Needed: 30,000 a year of the part that backs up four radial springs in a tool gripper. The gripper sits in a plastic barrel that must not carry the springs' thrust.

- The springs lie in one plane, 90° apart. Each is 8.7 across, 15.4 long when free, with a rate of 11.4 N/mm. Its inner end rests 13.0 from the axis.
- Each should press with 35 to 40 N at rest; in use its inner end moves out by 2.2.
- The carrier that holds the springs is 48.8 across and 12.4 high, with the spring plane at mid-height. It is clamped on both faces; this part must stay free.
- The barrel's bore is 53.2.
- A fixture holds the springs in while this part slides on along the axis. Afterwards it must stay on when the gripper is handled loose.
- Surroundings: grease, some coolant, up to 60 °C.

A closed steel ring carries the four thrusts within itself, so nothing reaches the plastic. S355 tube is close to the shape already; it is turned, bored, grooved and parted, then zinc plated.

The springs set the main size. A track 51 across fits them at 12.1 long: (15.4 − 12.11) × 11.4 = 37.5 N. The track is 9.2 wide for the 8.7 springs. Its lips stand 1 mm inward to a 49 bore, so once the fixture lets go, the springs' ends drop in and lock the ring on.

The outside is 53, leaving 0.1 a side in the barrel and 1 mm of wall behind the track. With 62 N per spring, even a plain 1 mm band 12 high would see 0.137 × 62 × 26 / 2 = 110 MPa, a third of the yield strength.

The height of 12 keeps it 0.4 short of the clamped carrier. Chamfers of 0.4 ease it on.

The model, in FreeCAD:

```python
"""Backing ring."""

import FreeCAD as App
import Part
from FreeCAD import Vector

CHAMFER = 0.4
BALL_HOLE = 9.2
BACKING_D, BACKING_BORE, BACKING_H, TRACK_D = 53, 49, 12, 51  # the springs' ends drop into the track and lock the ring on

ring = Part.makeCylinder(BACKING_D / 2, BACKING_H, Vector(0, 0, -BACKING_H / 2))
ring = ring.cut(Part.makeCylinder(BACKING_BORE / 2, BACKING_H + 2, Vector(0, 0, -BACKING_H / 2 - 1)))
ring = ring.makeChamfer(CHAMFER, [e for e in ring.Edges if isinstance(e.Curve, Part.Circle)])
ring = ring.cut(Part.makeCylinder(TRACK_D / 2, BALL_HOLE, Vector(0, 0, -BALL_HOLE / 2)))

result = ring
Part.show(result)
```
